This pivot joins a hydraulic cylinder's eye to the arm of a demolition machine, next to a breaker that hammers all day.

- Fork: two steel collars, bored 35 mm, with 51 mm between them and 120 mm over their outer faces.
- Eye between them: 50 mm wide with a bronze bush of 35 mm bore, which has a grease groove 5 mm wide round its middle. Only this bush may wear.
- The pin must sit in the fork without any play, yet come out with a spanner. Slit expander sleeves are in stock for this: 20 mm long, 35 mm outside, bored at a taper of 1:4, with a 3 mm wall at the thick end. An M12 bolt and washer push one in at each end; one of the two bolts is hollow, with a grease nipple in its head.
- Grease has to reach the bush from one end of the pin.
- Load: the cylinder pushes with 65 kN and pulls with 45 kN.
- 150 a year.

The sleeves shape the ends. The pin tapers at 1:4 over its last 22 mm, down to 29.4 mm, so a sleeve driven inward spreads into the collar and locks it. At 121 mm the pin stands 0.5 mm proud of each collar; the washers then press on the sleeves, which stand out further, and never bottom on the pin. Between the tapers the shank is 34.94 mm, to slip through by hand.

The shank has a little play in the collars, so the sleeves take the load first, about 51 mm from the middle. With 65 kN on the eye, the pin bends with up to 32.5 kN x 38.5 mm = 1251 N m. That is about 300 MPa in a 35 mm section. 42CrMo4, turned, tempered and ground, yields at about 750 MPa, which leaves a factor of 2.5. Its skin is hardened, so that the bronze wears and not the pin.

Each end has an M12 thread 24 mm deep. One of the drillings runs on to the middle, where a 3 mm cross hole lets the grease out into the bush.

The part in FreeCAD (millimetres):

```python
"""Pin 35x121."""

import FreeCAD as App
import Part
from FreeCAD import Vector

PITCH = {3: 0.5, 4: 0.7, 5: 0.8, 6: 1.0, 8: 1.25, 10: 1.5, 12: 1.75, 16: 2.0}
TAP_DRILL = {3: 2.5, 4: 3.3, 5: 4.2, 6: 5.0, 8: 6.8, 10: 8.5, 12: 10.2, 16: 14.0}
DRILL_POINT = 0.3  # in diameters
PIN_PLAY = 0.06
PIN_PROUD = 0.5  # at each end
SLEEVE_WALL = 3
SLEEVE_PROUD = 2
PIN_TAPER = 1 / 4
GREASE_D, GREASE_OFF = 3, 1  # the cross hole in each pin, and how far it lies off the middle
PIN_THREAD = 24
NARROW = 60


def tapped(point, d, depth, way, drilled=None):
    """Blind tapped hole that runs from the point along the way."""
    core, drilled = TAP_DRILL[d], drilled or depth + 3 * PITCH[d]
    thread = Part.makeCylinder(d / 2, depth, point, way)
    drill = Part.makeCylinder(core / 2, drilled, point, way)
    tip = Part.makeCone(core / 2, 0, DRILL_POINT * core, point + way * drilled, way)
    return thread.multiFuse([drill, tip]).removeSplitter()


def pin_taper(d):
    """The diameter at a pin's end, and the length of its taper."""
    tip = d - 2 * SLEEVE_WALL + (SLEEVE_PROUD - PIN_PROUD) * PIN_TAPER
    return tip, (d - PIN_PLAY - tip) / PIN_TAPER


def make_pin(d, half):
    """For a fork of this half width. Grease goes in through the bolt at its top end, and out at the cross hole in its middle."""
    shank, length, (tip, taper) = d - PIN_PLAY, 2 * (half + PIN_PROUD), pin_taper(d)
    up, down = Vector(0, 0, 1), Vector(0, 0, -1)
    p = Part.makeCylinder(shank / 2, length - 2 * taper, Vector(0, 0, taper))
    p = p.multiFuse([
        Part.makeCone(tip / 2, shank / 2, taper),
        Part.makeCone(shank / 2, tip / 2, taper, Vector(0, 0, length - taper)),
    ]).removeSplitter()
    p = p.cut(tapped(Vector(0, 0, 0), 12, PIN_THREAD, up))
    p = p.cut(tapped(Vector(0, 0, length), 12, PIN_THREAD, down, length / 2))
    return p.cut(Part.makeCylinder(GREASE_D / 2, d, Vector(0, 0, length / 2 + GREASE_OFF), Vector(1, 0, 0)))


result = make_pin(35, NARROW)
Part.show(result)
```
